- Non-turning half of a detent that holds a drone's folding arm open or folded. It slides up and down on the hinge post. Heights are from the top of the arm's ring; mm.
- Post: 5.8 across at this level.
- Arm ring, ABS: three notches 120° apart, radius 4.1 to 6, 0.8 deep, with 45° flanks. The arm turns 110° or 112° between two stops, and each notch is wider than a tooth by the rest of the 120°: 10° or 8°.
- Spring above: 8.6 outside, 0.8 wire. It gives 15 N when 5.4 long and 17 N at 4.8; its upper seat is at 6.7.
- Fixed skirt round the post: radius 4.6 to 5.7, from height 0.25 up, with three gaps 56.4° wide.
- It must resist 15 mN m in flight, yet yield to a few newtons of hand force 75 mm out.
- No grease; dusty outdoor use.
- 200,000 a year.

Acetal slides on ABS without grease and moulds accurately at this size, so the cam is one small acetal moulding.

A ring 1.1 mm thick carries the spring at height 1.3, which gives the spring its 5.4 mm. Three lugs, 54° wide, stand in the skirt's gaps and stop the cam turning. They rise 2.8 mm and also centre the spring in an 8.9 mm bore. The post's bore is 6 mm, so the cam slides freely.

Under each lug a tooth stands 0.8 mm down, 0.6 mm of it in the notch, with 45° flanks and a 0.6 mm tip. The ring floats 0.2 mm above the arm and the teeth stop short of the notches' floors, so the spring's force goes through the flanks. At either end of the arm's turn each tooth bears on one flank and draws the arm against its stop. At 5 mm radius, with friction 0.2 on the flanks and on the lugs' sides, they hold 15 x 5 / (1.5 + 0.2) = 44 mN m. Climbing out takes about 17 x 5 / (0.67 - 0.2) = 180, or 2.4 N at 75 mm.

The model, in CadQuery:

```python
"""Hinge cam."""

import math
import cadquery as cq

GROOVE_R = 5.9
HUB_R = 4.2
POST_D = 6
DETENT_TEETH, DETENT_DEPTH, DETENT_FLANK, DETENT_TIP, DETENT_FLOAT = 3, 0.6, 45, 0.6, 0.2
CAM_T, CAM_H, CAM_LUG, SKIRT_R = 1.1, 2.8, 54, (4.6, 5.7)  # the lugs' width is an angle
SPRING_D = 8.6


def tan(angle):
    return math.tan(math.radians(angle))


def polar(r, angle):
    return r * math.cos(math.radians(angle)), r * math.sin(math.radians(angle))


def detent(r0, r1):
    """A cam's tooth along +x, sunk into z = 0."""
    tip = DETENT_TIP / 2
    root = tip + (DETENT_FLOAT + DETENT_DEPTH) / tan(DETENT_FLANK)
    return (
        cq.Workplane("YZ", origin=(r0, 0, 0))
        .polyline([(-tip, -DETENT_DEPTH), (tip, -DETENT_DEPTH), (root, DETENT_FLOAT), (-root, DETENT_FLOAT)])
        .close()
        .extrude(r1 - r0)
    )


# Slides on the post, keyed in the skirt's gaps by three lugs, with a tooth under each; the origin is on the post's axis, level with the top of the arm's ring
seat = DETENT_FLOAT + CAM_T
lug = (
    cq.Workplane("XY", origin=(0, 0, DETENT_FLOAT))
    .polyline([(0, 0), polar(9, -CAM_LUG / 2), polar(9, CAM_LUG / 2)])
    .close()
    .extrude(CAM_H)
    .faces(">Z")
    .edges()
    .chamfer(0.6)
    .intersect(cq.Workplane("XY").circle(GROOVE_R).circle(POST_D / 2).extrude(5))
    .union(detent(HUB_R + 0.1, GROOVE_R - 0.2))
)

cam = (
    cq.Workplane("XY", origin=(0, 0, DETENT_FLOAT))
    .circle(SKIRT_R[0] - 0.2)
    .circle(POST_D / 2)
    .extrude(CAM_T)
)
for k in range(DETENT_TEETH):
    cam = cam.union(lug.rotate((0, 0, 0), (0, 0, 1), k * 360 / DETENT_TEETH))
cam = cam.cut(cq.Workplane("XY", origin=(0, 0, seat)).circle((SPRING_D + 0.3) / 2).extrude(5 - seat))

result = cam
```
